This panel closes the bottom of a model cart's box and ties its two long bars together. 60 a year, for heated rooms.

- Datum: centre of the underside; x runs to the rear.
- It rests on the bars, whose inner edges are 37.5 each side of the centre.
- Side walls: inner faces 42.5 each side.
- End walls: inner faces 63.3 from the centre at underside level, leaning outward at 20°. The walls are already glued up, so the panel drops in from above.
- Beneath it hang two axle brackets, 9 thick, centred 33 each side. Each has pilots for 2 × 16 countersunk wood screws at x −4 and +16, drilled 12.5 deep.
- Load: 10 N, possibly on one spot.
- Nothing may stand proud inside the box.

Plywood, 4 mm thick, because it hardly swells across its width and so will not push the glued walls apart. Even if a strip only 20 wide carried the whole 10 N at mid-span, the stress would be (10 × 75/4) / (20 × 4²/6) = 3.5 MPa.

The panel is 84.2 wide and about 126 long underneath, which leaves 0.4 all round to drop it in. It overlaps each bar by 4.6, enough for a glue line along the full length. Its ends are bevelled at 20° to follow the end walls, so the gap stays even from bottom to top.

It is cut from a strip, and four 2.2 mm screw holes are drilled and countersunk in a jig. The heads then lie flush, and 12 mm of each screw reaches into its bracket.

The model, in CadQuery:

```python
"""Floor."""

from math import cos, radians, tan
import cadquery as cq

shaft_size = 11  # square
shaft_y = 43  # centre line
box_x = -6  # the box's middle, counted from the axle
board = 6
rake = 20
lower_height = 42
end_x = 85  # outer face of the end walls at their top edge, from the box's middle
floor_thick, floor_play = 4, 0.4  # play all round
bracket_thick = 9
screw_d = 2
screw_x = 10
screw_clear = 2.2
tan_rake = tan(radians(rake))
side_offset = (shaft_size - board) / 2  # the lower sides stand flush with the outside of the shafts
side_y = shaft_y + side_offset
inner_y = side_y - board / 2
end_run = board / cos(radians(rake))  # an end board's thickness, on the level
end_foot_x = end_x - lower_height * tan_rake
floor_half, floor_width = end_foot_x - end_run - floor_play, 2 * (inner_y - floor_play)
bracket_y = shaft_y - shaft_size / 2 - bracket_thick / 2
screw_spots = [(x - box_x, y) for y in (-bracket_y, bracket_y) for x in (-screw_x, screw_x)]

top = floor_half + floor_thick * tan_rake

result = (
    cq.Workplane("XZ")
    .polyline([(-floor_half, 0), (floor_half, 0), (top, floor_thick), (-top, floor_thick)])
    .close()
    .extrude(floor_width / 2, both=True)
    .faces(">Z")
    .workplane(origin=(0, 0, 0))
    .pushPoints(screw_spots)
    .cskHole(screw_clear, 2 * screw_d, 90)
)
```
